- Job: a second plate beside a crawler's swinging leg, so that the leg's drive torque does not enter through the leg's 5 mm thickness alone.
- Datum: the pivot axis, y up the leg.
- The shaft's hexagon is 12.92 mm across flats. It runs on for 4 mm beyond the leg's face, up to a collar.
- The leg has two 4.5 mm holes at x = ±11, y = -48.
- The pair swings through a slot in the deck. At 20 to 25 mm below the pivot this leaves 19.5 mm on each side of the centreline.
- Torque: 20 N m at the drive's peak, in both directions, shared between the plates by thickness.
- Wet soot; 80 needed a year.

The 4 mm up to the collar sets the thickness. By thickness, this plate takes 4/9 of 20 N m, or 8.9 N m. It passes that to the leg through two M4 screws 49 mm from the pivot, at 8900 / (2 x 49) = 91 N each.

A flat 7075 plate is laser-cut with a pilot hole, and the hexagon is broached to 13 mm. The 0.08 mm of play is filled with retaining compound, so the joint does not rattle when the torque reverses. Over both plates' 9 mm the compound sees about 7.6 MPa at the peak, if the flats give no help; the leg alone would put 13.7 MPa on it.

Round the pivot the edge has a 15 mm radius, leaving 7.5 mm outside the hexagon's corners. The plate widens to 41 mm lower down and ends 8 mm past the screws. At the deck slot it is about 18 mm to each side, inside the limit.

CAD program (CadQuery, mm):

```python
"""Leg horn."""

import math
import cadquery as cq

LEG_LENGTH = 107
CLEAR = {2.5: 2.9, 3: 3.4, 4: 4.5, 5: 5.5}
HORN_T = 4
LEG_HEX = 13
LEG_OUTLINE = ((0, 15), (38, 20), (LEG_LENGTH, 23))  # distance from the pivot, half width
HORN_L = 56
HORN_BOLTS = [(-11, -48), (11, -48)]


def polar(x, y, r, angle):
    return (x + r * math.cos(math.radians(angle)), y + r * math.sin(math.radians(angle)))


def belt(circles):
    """The outline drawn taut round circles (x, y, r) that are listed counter-clockwise."""
    tangents = []
    for (x0, y0, r0), (x1, y1, r1) in zip(circles, circles[1:] + circles[:1]):
        normal = math.degrees(math.atan2(y1 - y0, x1 - x0) - math.acos((r0 - r1) / math.hypot(x1 - x0, y1 - y0)))
        tangents.append((polar(x0, y0, r0, normal), polar(x1, y1, r1, normal), normal))
    outline = cq.Workplane("XY").moveTo(*tangents[0][0])
    for (_, end, normal), (onward, _, turned), (x, y, r) in zip(tangents, tangents[1:] + tangents[:1], circles[1:] + circles[:1]):
        middle = polar(x, y, r, normal + (turned - normal) % 360 / 2)
        outline = outline.lineTo(*end).threePointArc(middle, onward)
    return outline.close()


def horn_outline():
    (_, top), (knee, waist), _ = LEG_OUTLINE
    return belt([(0, 0, top), (0, -knee, waist), (2.5 - waist, 3 - HORN_L, 3), (waist - 2.5, 3 - HORN_L, 3), (0, -knee, waist)])


outline = horn_outline()
thickness = HORN_T

leg = (
    outline.extrude(thickness)
    .pushPoints([(0, 0)])
    .polygon(6, LEG_HEX / math.cos(math.radians(30)))
    .pushPoints(HORN_BOLTS)
    .circle(CLEAR[4] / 2)
    .cutThruAll()
)

result = leg
```
